This piece carries one motor of an eight-rotor drone and leads its wires to the hub. Measure from the aircraft's centre line, outward. Two clamps with 20 mm bores, each about 8 mm wide, grip it at 51 and 95 mm. At 51 mm a 3.8 mm peg enters from below by 1.5 mm to set reach and rotation. The motor's axis is at 500 mm. Its mount has a shoulder at 474 mm and an 18.7 mm plug that runs in to 442 mm, bonded, with 2.9 mm tapping screws from below at 446 and 466 mm. Wires turn upward inside 40 mm, past a bought rubber bush made for a 19 mm bore. Three wires with 4.6 mm plugs must pass through. Full thrust is 17 N upward at the motor. It flies outdoors, and every gram costs flight time. We need 800 a year.

The clamps fix 20 mm outside and the bush 19 mm inside, so a drawn tube with a 0.5 mm wall does the job. At the outer clamp's edge the stress is 17 × 401 / 146 = 47 MPa, far below what 7075-T6 bears. The motor rises about 3.5 mm by the tube's own bending. A 1 mm wall would nearly double the 37 g, some 280 g over eight arms, for strength that flight doesn't need.

The tube is sawn to 432 mm, from 42 mm to the mount's shoulder at 474. All three holes go through the lower wall only: 4 mm for the peg, 9 mm from the root, and two of 3 mm for the screws, 8 and 28 mm from the outer end. Drilling them in one jig keeps motor and peg in line. None lies at the outer clamp, where bending is greatest. Paint protects the outside.

The model, in CadQuery:

```python
"""Arm. Along x from its root; the holes underneath take the peg at the inner clamp and the mount's screws."""

import cadquery as cq

MOTOR_R = 500
TUBE_D, TUBE_WALL = 20, 0.5
TUBE_ROOT = 42
CLAMP_RADII = (51, 95)
PEG_HOLE = 4
COLLAR_END = 26
SPIGOT_SCREWS = (34, 54)
TUBE_L = MOTOR_R - COLLAR_END - TUBE_ROOT

arm = (
    cq.Workplane("YZ")
    .circle(TUBE_D / 2)
    .circle(TUBE_D / 2 - TUBE_WALL)
    .extrude(TUBE_L)
)
screw_holes = (
    cq.Workplane("XY")
    .pushPoints([(MOTOR_R - TUBE_ROOT - x, 0) for x in SPIGOT_SCREWS])
    .circle(1.5)
    .extrude(-TUBE_D)
)
peg_hole = (
    cq.Workplane("XY")
    .center(CLAMP_RADII[0] - TUBE_ROOT, 0)
    .circle(PEG_HOLE / 2)
    .extrude(-TUBE_D)
)

result = arm.cut(screw_holes).cut(peg_hole)
```
